In a small skid-steered robot, a gearmotor's 20 mm shaft drives two chains. This part supports the shaft's free end from the robot's side wall. Ten are needed a year.

Positions are in mm from the shaft's axis, sideways and up.

- Bearing: 6804, 20 x 32 x 7. Only its outer ring may touch anything fixed.
- Wall: 3 mm sheet with a 28 mm hole on the axis and four 6.6 mm holes at ±20, ±28. Their screws come from outside.
- The wall is solid only to 30 either side. Beyond that, windows run from 30 to 91 sideways and from 40 below to 72 above; the chains are inspected through them.
- Two ties from the motor's bracket end at ±56, 40 up, with M6 threads.
- Between wall and chains there are 20 mm.
- Load: 1,640 N of chain pull and 40 N m of motor reaction, at peak.
- Oil and damp.

The load lies in the wall's plane, so a flat plate carries it. I cut it by laser from 8 mm 6061-T6, then bore the seat and tap the holes.

- The 32 mm seat is 7 mm deep, which leaves a 1 mm shoulder with a 28 mm hole. The bearing lies flush and the wall keeps it in. Both holes clear the inner ring.
- Four M6 threads go through the full 8 mm, so no nuts are needed behind the wall. Each screw sees at most 1,640 / 4 + 40,000 / (4 x 34.4) = 700 N.
- The lower part is 60 mm wide, like the solid strip of wall, and leaves the windows open. Above, it spreads into two ears for the ties, which cover a part of them.
- The tie holes are 6.6 mm for M6 screws, so the plate finds its place on the shaft before the ties are tightened.

CAD program (OpenSCAD, mm):

```openscad
// Outboard plate. Its y points up and its z at the side wall, into which it leads the chains' pull and the gearhead's reaction. It finds its place on the shaft before the ties are tightened.

$fn = 96;

CLEAR_6 = 6.6;
SEAT_LEAD = 0.4;  // the lead-in of a bored bearing seat
PILLAR_HALF = 30;
PRESS = 0.02;
// a 6804 carries the end of the gearhead's shaft, in a plate on the side wall
OUTBOARD_D = 32;
OUTBOARD_W = 7;
OUTBOARD_T = 8;
OUTBOARD_SCREWS = [40, 56];
OUTBOARD_RELIEF = 28;
TIE_Y = 56;
TIE_UP = 40;
TIE_EAR = 10;
EPS = 0.01;

function corners(size) = [for (x = [-1, 1], y = [-1, 1]) [x * size[0] / 2, y * size[1] / 2]];

function unit(v) = v / norm(v);

// The points of an arc of radius r that rounds corner p between its neighbours a and b.
function rounded(a, p, b, r) =
    let (
        u = unit(a - p),
        v = unit(b - p),
        h = acos(u * v) / 2,
        centre = p + unit(u + v) * r / sin(h),
        from = p + u * r / tan(h) - centre,
        start = atan2(from[1], from[0]),
        turn = sign(cross(p - a, b - p)) * (180 - 2 * h),
        n = ceil($fn * abs(turn) / 360)
    )
    [for (i = [0:n]) centre + r * [cos(start + turn * i / n), sin(start + turn * i / n)]];

// A hole that goes down from the current location.
module drill(d, depth) {
    translate([0, 0, -depth])
        cylinder(d = d, h = depth + EPS);
}

module bearing_seat(d, depth) {
    drill(d, depth);
    translate([0, 0, -SEAT_LEAD])
        cylinder(r1 = d / 2, r2 = d / 2 + SEAT_LEAD + EPS, h = SEAT_LEAD + EPS);
}

// A face through (x, y) corners; the third number rounds that corner.
module outline(points) {
    n = len(points);
    xy = [for (p = points) [p[0], p[1]]];
    polygon([
        for (i = [0:n - 1])
            each rounded(xy[(i + n - 1) % n], xy[i], xy[(i + 1) % n], points[i][2])
    ]);
}

TIES = [for (s = [1, -1]) [s * TIE_Y, TIE_UP]];  // from the gearhead's shaft

low = -OUTBOARD_SCREWS[1] / 2 - 9;
wide = TIE_Y + TIE_EAR;
top = TIE_UP + TIE_EAR;
half = [
    [PILLAR_HALF, low, 9],
    [PILLAR_HALF, TIE_UP - 30, 15],
    [wide, TIE_UP - TIE_EAR + 2, 8],
    [wide, top, 8]
];

module plate() {
    through = OUTBOARD_T + EPS;
    difference() {
        linear_extrude(OUTBOARD_T)
            outline(concat(half, [for (i = [len(half) - 1:-1:0]) [-half[i][0], half[i][1], half[i][2]]]));
        translate([0, 0, OUTBOARD_T]) {
            bearing_seat(OUTBOARD_D - PRESS, OUTBOARD_W);
            drill(OUTBOARD_RELIEF, through);
            for (p = TIES)
                translate(p) drill(CLEAR_6, through);
            for (p = corners(OUTBOARD_SCREWS))
                translate(p) drill(6, through);
        }
    }
}

plate();
```
